- Purpose: join a small gearmotor to the end of a finger's drive housing, in line with the screw that it turns, and close the housing's bearing bore.
- Datum: the motor axis, on the gearhead's face; z points into the housing.
- Gearhead: 13 mm diameter, a 5 mm pilot 1.7 mm long, a 2 mm shaft that fits a bore in the screw, and two M1.6 threads, 3 mm deep, at x = ±4.75 mm.
- Housing: a flat end face with a 12 mm bearing bore on the axis, and two M2 threads at x = ±7, y = -5.2 mm, reached from the motor's side.
- A 0.2 mm shim in that bore bears on this part near its 12 mm rim, with up to 45 N.
- A 5.4 mm coil spring passes at x = 0, y = -9.5 mm, parallel to the axis.
- Torque from the gearhead: 0.09 Nm at most.
- Width: 19 mm, as the next finger is close.
- 800 a year.

Everything here lies in one plane, so a flat plate does the work: 2 mm aluminium cut by laser, with the holes finished in a jig.

The centre is reamed to 5 mm for the gearhead's pilot, which centres the motor on the plate. The plate itself can shift 0.1 mm each way on its M2 screws, so these are tightened only when the motor's shaft is in the screw's bore, which sets the motor in line. At 2 mm the plate is just thicker than the 1.7 mm pilot, so only the shaft stands into the bearing bore.

The motor's screws are countersunk from the housing side, because their heads must lie under the face that meets the housing. An M1.6 x 4 then reaches 2.1 mm into the gearhead. 0.09 Nm over their 9.5 mm spacing is only 9.5 N on each.

Two ears of 2 mm radius carry the M2 holes and make the plate 18 mm wide. Its edge is notched round the coil spring with 0.5 mm of room.

CAD program (CadQuery, mm):

```python
"""Motor flange."""

import math
import cadquery as cq

LEAD_IN = 0.3
M2_CLEAR = 2.2
SCREW_Y = 1.5
BARREL_R = 6.9
OPENER_D = 5.4
OPENER_Y = -8
FLANGE_T, FLANGE_EAR_R, FLANGE_SCREW = 2, 2, (7, -5.2)
FACE_SCREW_CLEAR = 1.8
FACE_SCREW_HEAD = 3.2  # ISO 14581 M1.6
FACE_SCREW_R = 4.75
CENTRING_D = 5


def polar(r, degrees):
    return r * math.cos(math.radians(degrees)), r * math.sin(math.radians(degrees))


def flange_outline():
    """The outline drawn tight round the barrel and the two ears."""
    x, y = FLANGE_SCREW
    # direction of the normal to the flank between the right ear and the barrel
    flank = math.degrees(math.atan2(-y, -x) - math.acos((FLANGE_EAR_R - BARREL_R) / math.hypot(x, y)))
    mid_u, mid_v = polar(FLANGE_EAR_R, (flank - 90) / 2)
    ear_u, ear_v = polar(FLANGE_EAR_R, flank)
    barrel_u, barrel_v = polar(BARREL_R, flank)
    return (
        cq.Workplane("XY")
        .moveTo(x, y - FLANGE_EAR_R)
        .threePointArc((x + mid_u, y + mid_v), (x + ear_u, y + ear_v))
        .lineTo(barrel_u, barrel_v)
        .threePointArc((0, BARREL_R), (-barrel_u, barrel_v))
        .lineTo(-x - ear_u, y + ear_v)
        .threePointArc((-x - mid_u, y + mid_v), (-x, y - FLANGE_EAR_R))
        .close()
    )


FLANGE_SCREWS = [(way * FLANGE_SCREW[0], FLANGE_SCREW[1]) for way in (1, -1)]
FACE_SCREWS = [(way * FACE_SCREW_R, 0) for way in (1, -1)]

part = flange_outline().extrude(FLANGE_T)

# Notched for the opening spring
notch = (
    cq.Workplane("XY")
    .center(0, OPENER_Y - SCREW_Y)
    .circle((OPENER_D + 1) / 2)
    .extrude(FLANGE_T)
)
part = part.cut(notch)

# Screw holes, from the top
part = (
    part.faces(">Z").workplane(origin=(0, 0, 0))
    .pushPoints(FLANGE_SCREWS)
    .hole(M2_CLEAR)
    .faces(">Z").workplane(origin=(0, 0, 0))
    .pushPoints(FACE_SCREWS)
    .cskHole(FACE_SCREW_CLEAR, FACE_SCREW_HEAD, 90)
)

# Centring hole, with its lead-in at the bottom
part = (
    part.faces("<Z").workplane(origin=(0, 0, 0))
    .cskHole(CENTRING_D, CENTRING_D + 2 * LEAD_IN, 90)
)

result = part
```
